Please design the fixed outer gear of a planetary reducer for a robot's shoulder.

It lies in a bored room 50 mm in diameter. The room's floor has four M3 threads on a 22 mm radius, 90° apart. A bearing cap with matching holes closes the room from above and is held by the same screws.

Three planets run inside, at 10.35 mm from the centre: 55 teeth, module 0.3, 20°, shift -0.3. The sun has 14 teeth. Measured from the floor, the planets' teeth lie between 0.5 and 5.3 mm, and the carrier's face is at 5.5. Each planet presses 22 N on the teeth for hours, and 44 N in ramps. The gear must stay centred on the sun. The room is filled with grease. We make 100 arms a year.

The tooth count follows from the others: 14 + 2 × 55 = 124. The bore's shift matches the planets' and keeps their 10.35 centres.

The outside is 49.96, so the bored room centres the gear within 0.04 and the screws only clamp. Their holes are 3.4, on the 22 mm radius, which leaves 1.4 mm of steel to the tooth roots. At 5.5 wide the ring covers the planets' whole face and ends level with the carrier's, so the cap closes straight onto it.

Inside a ring the flanks curve the same way, so they press far less than at the sun: 22 N over 4.8 mm gives about 190 MPa. Plain C45 is enough.

The blank is turned from bar and its screw holes are drilled in a jig. An ordinary hob can't reach inside teeth, so they are broached straight through, and nothing may close off the bore. The finish is blackened.

The part in CadQuery (millimetres):

```python
"""Ring gear."""

import math
import cadquery as cq

EDGE_BREAK = 0.3
M3_CLEAR = 3.4
MODULE = 0.3
RING_TEETH = 124
GEAR_SHIFT = 0.3
BACKLASH = 0.02
RING_D = 49.96
RING_W = 5.5
CAP_SCREW_R = 22
CAP_SCREW_ANGLE = 45


def polar(r, angle):
    return r * math.cos(math.radians(angle)), r * math.sin(math.radians(angle))


def involute_flanks(module, teeth, shift, thinning, root_r, tip_r, turn=0):
    """For each tooth, the points of its rising and its falling flank; the first tooth points along the angle turn."""
    pressure = math.radians(20)
    base_r = module * teeth / 2 * math.cos(pressure)
    at_base = (math.pi / 2 + 2 * shift * math.tan(pressure) - thinning / module) / teeth + math.tan(pressure) - pressure
    start = max(root_r, base_r)
    radii = [root_r] * (root_r < start) + [start + (tip_r - start) * k / 3 for k in range(4)]
    rolls = [math.acos(min(base_r / r, 1)) for r in radii]
    halves = [math.degrees(at_base - math.tan(a) + a) for a in rolls]
    middles = [turn + 360 * k / teeth for k in range(teeth)]
    return [([polar(r, m - h) for r, h in zip(radii, halves)], [polar(r, m + h) for r, h in zip(radii, halves)][::-1]) for m in middles]


def gear_outline(flanks):
    outline = cq.Workplane("XY").moveTo(*flanks[0][0][0])
    for (rise, fall), (following, _) in zip(flanks, flanks[1:] + flanks[:1]):
        outline = (
            outline.spline(rise[1:], includeCurrent=True)
            .radiusArc(fall[0], -math.hypot(*fall[0]))
            .spline(fall[1:], includeCurrent=True)
            .radiusArc(following[0], -math.hypot(*fall[-1]))
        )
    return outline.close()


def ring_spaces():
    """The ring gear's bore: its tooth spaces are the teeth of an outside gear."""
    pitch_r = MODULE * (RING_TEETH / 2 - GEAR_SHIFT)
    return involute_flanks(MODULE, RING_TEETH, -GEAR_SHIFT, -BACKLASH, pitch_r - MODULE, pitch_r + 1.25 * MODULE)


bore = gear_outline(ring_spaces()).extrude(RING_W, combine=False)

result = (
    cq.Workplane("XY")
    .circle(RING_D / 2)
    .extrude(RING_W)
    .edges("%CIRCLE")
    .chamfer(EDGE_BREAK)
    .cut(bore)
    .faces(">Z")
    .workplane()
    .polarArray(CAP_SCREW_R, CAP_SCREW_ANGLE, 360, 4)
    .hole(M3_CLEAR)
)
```
